We need a duct that spreads a 60 W dryer's warm air along a robot's wet mop, 250 wide, while the robot is parked in its dock.

Datum: middle of the dock's back edge, on the floor; front is −y. The duct stands on a flat platform at z=20. The wash basin under the mop begins at y=−134; a wall stands at y=−91. The dryer blows down at z=40 through an opening x=100 to 126, y=−101 to −94. The robot's belly is at z=32; above that, only y>−105 is free around the dryer's outlet.

The robot backs in with a keel 24 wide on its middle line, y=−133 to −101. Its underside is at z=24.5, rising from y=−114 to z=29.5 at the rear. A roller at y=−123 reaches down to z=21. The duct should also centre this keel. Damp surroundings; 60,000 a year.

The platform can be the duct's floor, so I make an open-bottomed ABS shell with 1.6 mm walls (1.3 at the notch's mouth, 2.1 in its sloping floor) and glue it down. It then moulds in a plain two-plate tool, with the halves shutting off in the outlets. The top is at z=30.5, 1.5 below the robot.

A riser at one end meets the dryer. Air leaves through sixteen slots, 3.1 × 3.5: fourteen along the lower front edge from x=−116 to 116, and one in each slanting wall of the notch. Together they are about 174 mm², close to the dryer's 182 mm² opening, so the duct holds a little pressure and feeds the far slots too.

The keel would cut the duct in two. Its notch is full depth only as far back as the roller needs; behind y=−113 the notch floor slopes up under the keel. That leaves about 1 cm² for air to cross to the far half. The notch starts 47 wide and closes to 25, which leaves the keel 0.5 each side.

The notch also leaves no slot in the front edge between x=−30 and 30, so the front slots alone would give the middle 60 of the mop no direct air. That is why each slanting wall of the notch has a slot too, at x=±18, cut square through the wall so that it blows toward the middle. The slots end at z=23.5, 1 below the keel, so their air passes under it, and the two streams meet about 7 in front of it.

The part in CadQuery (millimetres):

```python
"""Air duct. Spreads the dryer's air along the robot's mop."""

import math
import cadquery as cq

DRAFT = 0.6  # upright walls lean by this much
TAIL_AXLE = (147, 8)
PLATFORM = 20
PLINTH = 40
PARK_Y = -270
AIR_X, AIR_Y, AIR_TOP = 128, (-133, -92), 30.5  # drying duct


def grown(span, by):
    return span[0] - by, span[1] + by


def block(x, y, z, r):
    """A pad with rounded corners. It runs from the first z to the second, and narrows that way by the draft."""
    outline = cq.Sketch().rect(x[1] - x[0], y[1] - y[0]).vertices().fillet(r)
    return (
        cq.Workplane("XY", origin=(sum(x) / 2, sum(y) / 2, z[0]))
        .placeSketch(outline)
        .extrude(z[1] - z[0], taper=DRAFT)
    )


TAIL_HALF = 12
TAIL_SPAN = (137, 169)
SNOUT_X = (98, AIR_X)
SNOUT_Y = -103


def air_skin(wall=0):
    """A flat duct behind the basin, with a riser to the dryer and a funnelled notch for the robot's keel."""
    knee, end, half = PARK_Y + TAIL_AXLE[0] + 10 + wall, PARK_Y + TAIL_SPAN[1] + 3 + wall, TAIL_HALF + 0.5 + wall
    height = AIR_TOP - PLATFORM

    # the notch widens upwards by one degree, with sharp corners
    edge = [(half + 12, AIR_Y[0] - 1), (half, AIR_Y[0] + 14 + 0.4 * wall), (half, end)]
    points = edge + [(-x, y) for x, y in edge[::-1]]
    foot = cq.Wire.makePolygon([cq.Vector(x, y, PLATFORM) for x, y in points], close=True)
    head = foot.offset2D(height * math.tan(math.radians(1)), "intersection")[0].moved(cq.Location((0, 0, height)))
    ramp = (
        cq.Workplane("YZ")
        .polyline([(knee, PLATFORM), (end + 1, PLATFORM), (end + 1, AIR_TOP - wall), (knee, PLATFORM + 3.5 - wall)])
        .close()
        .extrude(30, both=True)
    )
    notch = cq.Workplane(obj=cq.Solid.makeLoft([foot, head], True)).cut(ramp)

    duct = block(grown((-AIR_X, AIR_X), -wall), grown(AIR_Y, -wall), (PLATFORM, AIR_TOP - wall), 3 - wall)
    snout = block(grown(SNOUT_X, -wall), grown((SNOUT_Y, AIR_Y[1]), -wall), (PLATFORM, PLINTH), 3 - wall)
    return duct.union(snout).cut(notch)


part = air_skin().cut(air_skin(1.6))

slots = (
    cq.Workplane("XY", origin=(0, AIR_Y[0], PLATFORM))
    .pushPoints([(side * (32 + 14 * k), 0) for side in (1, -1) for k in range(7)])
    .rect(3.1, 6)
    .extrude(3.5, taper=DRAFT)
)
part = part.cut(slots)

# a slot square through each slanting wall of the notch, for the middle of the mop
slot = cq.Workplane("XY", origin=(0, 0, PLATFORM)).rect(3.1, 6).extrude(3.5, taper=DRAFT)
for side in (1, -1):
    part = part.cut(slot.rotate((0, 0, 0), (0, 0, 1), -side * 51.3).translate((side * 18, AIR_Y[0] + 7, 0)))

result = part
```
